The owner of a floor robot lifts out its brush roller by tilting it 10° and drawing it off its drive. This gear is that drive. It turns at 1,340 rpm, with 0.055 N m rated and 0.13 N m when hair jams the roller.

z = 0 is the gear case's face toward the roller, which lies at negative z; sizes in mm. An acetal idler of module 0.7, 28 teeth, 20°, shift −0.3 drives it at 17.5 between centres, with teeth from z 9 to 13.4. A bush of 8 bore spans z −1.6 to 4.4. The lid, z 14 to 16, has a 7.4 hole.

The roller's socket runs from z −7 to −14. It has a core radius of 2.4 and three slots, each 72° wide, out to radius 4.3. Its mouth is flared.

One per robot, 100,000 a year.

The coupling decides the shape. Three dogs, each 48° wide with a tip radius of 3.8 mm, leave 24° and 0.5 mm of play in the socket, so the roller can tilt out. Their flanks are radial and bear flat. At 0.13 N m each takes 130/(3 × 3.1) = 14 N on about 1.4 × 5 mm, or 2 MPa. The tips are chamfered to find the slots.

Gear, shaft and dogs are one PA6 moulding, which runs against the acetal idler. The wheel has 22 teeth with a shift of +0.3, on the idler's full face. The journal is 8 mm at the wheel, and its draft brings it to 7.9 mm at the bush's top and 7.8 mm at its foot, so it runs with 0.1 to 0.2 mm of play. A 7.2 mm stub runs in the lid's hole. A 10 mm shoulder ends 0.2 mm above the bush and takes end thrust.

The wheel stays the thickest section, 4.4 mm high and 5 mm from bore to tooth roots, and the mould must allow for its greater shrinkage. A 4 mm bore from the lid side thins the walls to 2.1 mm in the journal and 1.6 mm in the stub. It stops at z −2, so the dogs grow from solid plastic. Their 3.8 mm core alone would see 12 MPa in torsion.

CAD program (build123d, mm):

```python
"""Roller gear. The last wheel, with three dogs that drive the roller. Their radial flanks bear flat over 5 mm, with 2 MPa at the motor's peak."""

import math
from build123d import *

DRAFT = 0.7
LEAD_IN = 0.4  # chamfer at the mouth of a bore, and on what enters it
ROLLER_WHEEL = (0.7, 22, 0.3)
CASE_TOP = 16
HIGH_MESH = (9, 13.4)
BUSH = (8, 11, 6)
ROLLER_BUSH_Z = -1.6
DOGS = (1.9, 3.8, 48)
SUBTRACT = Mode.SUBTRACT


def discs(points, d):
    with BuildSketch() as s:
        with Locations(*points):
            Circle(d / 2)
    return s.sketch


def outline(*points):
    """A closed outline through (x, y) corners; a point (x, y, "arc") lies on an arc between its neighbours."""
    loop, edges, k = [*points, points[0]], [], 0
    while k < len(points):
        arc = len(loop[k + 1]) == 3
        edges.append(Edge.make_three_point_arc(loop[k], loop[k + 1][:2], loop[k + 2]) if arc else Edge.make_line(loop[k], loop[k + 1]))
        k += 1 + arc
    with BuildSketch() as s:
        add(Face(Wire(edges)))
    return s.sketch


def polar(r, angle, about=(0, 0)):
    return about[0] + r * math.cos(math.radians(angle)), about[1] + r * math.sin(math.radians(angle))


def drafted(sketch, z0, z1, angle=DRAFT):
    """The sketch at z0, extruded to z1, and narrowing on the way."""
    way = (0, 0, math.copysign(1, z1 - z0))
    solids = []
    for face in sketch.faces():
        with BuildPart() as p:
            extrude(Pos(0, 0, z0) * face, abs(z1 - z0), dir=way)
            if angle:
                draft([f for f in p.faces() if abs(f.normal_at().Z) < 0.5], Plane((0, 0, z0), z_dir=way), angle)
        solids += p.solids()
    return solids


def pad(sketch, z0, z1, angle=DRAFT):
    add(drafted(sketch, z0, z1, angle))


def pocket(sketch, z0, z1, angle=DRAFT):
    add(drafted(sketch, z0, z1, angle), mode=SUBTRACT)


def turned(*points, at=(0, 0)):
    """A body of revolution about an upright axis, from its (r, z) outline."""
    with BuildPart() as p:
        revolve(Plane.XZ * outline(*points), Axis.Z)
    return p.part.moved(Location(at)) if any(at) else p.part


def tips(points, d, z, way, size=LEAD_IN):
    """Chamfers the ends, at z, of pins that run up (way 1) or down (-1) from there."""
    add([turned((d / 2 - size, z), (d / 2 + 0.2, z), (d / 2 + 0.2, z + way * (size + 0.2)), at=point) for point in points], mode=SUBTRACT)


def teeth(module, count, shift):
    """Involute spur teeth, 20 degrees, thinned by 0.08 module for backlash; one tooth points along +x."""
    pitch, pressure = module * count / 2, math.radians(20)
    base, tip, root = pitch * math.cos(pressure), pitch + module * (1 + shift), pitch - module * (1.25 - shift)
    involute = lambda a: math.tan(a) - a
    half = lambda r: math.degrees((math.pi / 2 + 2 * shift * math.tan(pressure) - 0.08) / count + involute(pressure) - involute(math.acos(base / max(r, base))))
    low = max(base, root)
    mid, points = 0.6 * low + 0.4 * tip, []
    for k in range(count):
        at = lambda r, side: polar(r, 360 * k / count + side * half(r))
        flanks = [at(low, -1), (*at(mid, -1), "arc"), at(tip, -1), at(tip, 1), (*at(mid, 1), "arc"), at(low, 1)]
        points += [at(root, -1), *flanks, at(root, 1)] if root < base else flanks
    return outline(*points)


def sector(r, angle, middle=0):
    return outline((0, 0), polar(r, middle - angle / 2), (*polar(r, middle), "arc"), polar(r, middle + angle / 2))


def dogs(gap=0.0, turn=0.0):
    root, tip, angle = DOGS
    return discs([(0, 0)], 2 * (root + gap)) + [sector(tip + gap, angle + turn, middle) for middle in (0, 120, 240)]


with BuildPart() as p:
    pad(teeth(*ROLLER_WHEEL), *HIGH_MESH, 0)
    pad(discs([(0, 0)], 7.2), HIGH_MESH[1], CASE_TOP, 0)
    pad(discs([(0, 0)], 10), HIGH_MESH[0], ROLLER_BUSH_Z + BUSH[2] + 0.2)
    pad(discs([(0, 0)], 8), HIGH_MESH[0], -3, 0.55)
    pad(dogs(), -3, -12, 0.6)
    tips([(0, 0)], 2 * DOGS[1], -12, 1, 0.6)
    tips([(0, 0)], 7.2, CASE_TOP, -1, 0.3)
    pocket(discs([(0, 0)], 4), CASE_TOP, -2, 0.6)

result = p.part
```
